Wanted: a tyre for a small indoor robot car that turns by scrubbing its wheels sideways.

- Outside diameter 60 mm.
- The rim has two bead seats of 47 mm diameter, from 8.7 to 11 mm either side of the middle plane. Outside them are lips of 49 mm, whose outer faces are at 12.4 mm. Between the seats the rim drops to 43 to 44 mm.
- Held on the rim without glue, and fitted by hand over a cone.
- Screw heads on the car pass 13.6 mm from the middle plane, out to 25 mm radius.
- Carries up to 35 N at rest and transmits up to 0.078 N m.
- Must grip a smooth floor with a friction of about 0.6.
- Every gram counts, since the motors have little torque to spare.
- The same tyre fits all four wheels; 8,000 a year.

Mass and fitting both point to a hollow carcass. With a 1.8 mm wall under the tread it weighs about 15 g less than one filled down to the rim. Thermoplastic rubber is soft enough to grip the floor and can be injection-moulded in quantity.

The beads are moulded at 45.4 mm. On their 47 mm seats they stay stretched by 3.5%, and that grip has to hold 78/23.5 = 3.3 N at the seat; slip is to be tested. Passing the 49 mm lip takes 8%, eased for whichever bead goes first by its 0.5 mm chamfer. The sides wrap the lips, and the whole tyre is 26 mm wide, inside the screw heads.

The tread has 25 pitches of chevron and shoulder blocks, 0.8 mm high at the crown, with a thin centre rib joining the chevrons. Two slides form it. The blocks' 8 degrees of draft frees only those within about 10 degrees of a slide's pull; all the others flex to release, by up to their full height at the parting line, and the first mouldings must show that they do so without tearing. Once the slides open, the carcass is stretched off its core.

The model, in CadQuery:

```python
"""Tyre."""

import math

import cadquery as cq

WHEEL_D = 60
TYRE_W = 26
RIM_D = 49
RIM_W = 24.8
LIP_T = 1.3
STEP_DRAFT = 0.1
SEAT_R, SEAT_Z = 23.5, 8.7  # the tyre's bead seats
PITCHES, TREAD_H, CROWN_DROP, CROWN_HALF = 25, 0.8, 0.6, 10
BULGE_R, SHOULDER_R, SHOULDER_Z = 25.5, 28, 12.7
BLOCK_L, CHEVRON, CHEVRON_SWEEP, SHOULDER_BLOCK, BLOCK_DRAFT = 4.7, (0.4, 5.3), 3.6, (7.1, 12.1), 8
CENTRE_RIB_W, CENTRE_RIB_DROP = 1.2, 0.1
BEAD_LEAD = 0.5  # leads the beads over the rim's lip
TYRE_WALL, LINING_Z, BEAD_STRETCH, LIP_STRETCH = 1.8, 10.2, 0.8, 0.1  # a hollow carcass, moulded under size to grip the rim's seats and lips


def tread_block(points):
    """A block with its top outline at the crown, widening inwards by the draft."""
    crown = WHEEL_D / 2
    depth = crown - BULGE_R
    top = cq.Wire.makePolygon([cq.Vector(crown, y, z) for y, z in points], close=True)
    root = top.offset2D(depth * math.tan(math.radians(BLOCK_DRAFT)), "intersection")[0]
    root = root.moved(cq.Location(cq.Vector(-depth, 0, 0)))
    return cq.Workplane(obj=cq.Solid.makeLoft([top, root]))


def tread_pitch():
    """One pitch of the tread: two chevron blocks and two shoulder blocks, with crowned tops."""
    crown, edge, foot = WHEEL_D / 2, RIM_W / 2, WHEEL_D / 2 - TYRE_WALL
    front, back = (BLOCK_L + CHEVRON_SWEEP) / 2, (BLOCK_L - CHEVRON_SWEEP) / 2
    chevron = tread_block([(front, CHEVRON[0]), (back, CHEVRON[1]), (-front, CHEVRON[1]), (-back, CHEVRON[0])])
    shoulder = tread_block([
        (BLOCK_L / 2, SHOULDER_BLOCK[0]), (BLOCK_L / 2, SHOULDER_BLOCK[1]),
        (-BLOCK_L / 2, SHOULDER_BLOCK[1]), (-BLOCK_L / 2, SHOULDER_BLOCK[0]),
    ]).rotate((0, 0, 0), (0, 0, 1), -90 / PITCHES)
    blocks = chevron.union(shoulder).mirror("XY", union=True)

    top = (
        cq.Workplane("XZ")
        .moveTo(crown - CROWN_DROP, -CROWN_HALF)
        .threePointArc((crown, 0), (crown - CROWN_DROP, CROWN_HALF))
        .tangentArcPoint((SHOULDER_R, edge), relative=False)
    )
    mid = top.val().positionAt(0.5)
    envelope = (
        top.lineTo(BULGE_R, edge)
        .lineTo(foot, CROWN_HALF)
        .lineTo(foot, -CROWN_HALF)
        .lineTo(BULGE_R, -edge)
        .lineTo(SHOULDER_R, -edge)
        .threePointArc((mid.x, -mid.z), (crown - CROWN_DROP, -CROWN_HALF))
        .close()
        .revolve(360, (0, 0), (0, 1))
    )
    return blocks.intersect(envelope)


edge, base = RIM_W / 2, WHEEL_D / 2 - TREAD_H
bead, mouth, lining = SEAT_R - BEAD_STRETCH, RIM_D / 2 - LIP_STRETCH, base - TYRE_WALL
heel, blocks = edge - LIP_T - STEP_DRAFT, tread_pitch().val()

top = (
    cq.Workplane("XZ")
    .moveTo(base - CROWN_DROP, -CROWN_HALF)
    .threePointArc((base, 0), (base - CROWN_DROP, CROWN_HALF))
    .tangentArcPoint((2 * BULGE_R - mouth, SHOULDER_Z), relative=False)
)
mid = top.val().positionAt(0.5)
carcass = (
    top.threePointArc((BULGE_R, TYRE_W / 2), (mouth, SHOULDER_Z))
    .lineTo(mouth, edge - LIP_T)
    .lineTo(bead + BEAD_LEAD, heel)
    .lineTo(bead, heel - BEAD_LEAD)
    .lineTo(bead, SEAT_Z)
    .threePointArc((BULGE_R, LINING_Z), (lining - CROWN_DROP / 2, SEAT_Z))
    .threePointArc((lining, 0), (lining - CROWN_DROP / 2, -SEAT_Z))
    .threePointArc((BULGE_R, -LINING_Z), (bead, -SEAT_Z))
    .lineTo(bead, -(heel - BEAD_LEAD))
    .lineTo(bead + BEAD_LEAD, -heel)
    .lineTo(mouth, -(edge - LIP_T))
    .lineTo(mouth, -SHOULDER_Z)
    .threePointArc((BULGE_R, -TYRE_W / 2), (2 * BULGE_R - mouth, -SHOULDER_Z))
    .threePointArc((mid.x, -mid.z), (base - CROWN_DROP, -CROWN_HALF))
    .close()
    .revolve(360, (0, 0), (0, 1))
)
# the rib that joins the chevrons' tips
rib = (
    cq.Workplane("XZ")
    .center(base, 0)
    .rect(2 * (TREAD_H - CENTRE_RIB_DROP), CENTRE_RIB_W)
    .revolve(360, (-base, 0), (-base, 1))
)
tread = cq.Workplane("XY").polarArray(0, 0, 360, PITCHES).eachpoint(lambda loc: blocks.moved(loc))

result = carcass.union(rib).union(tread)
```
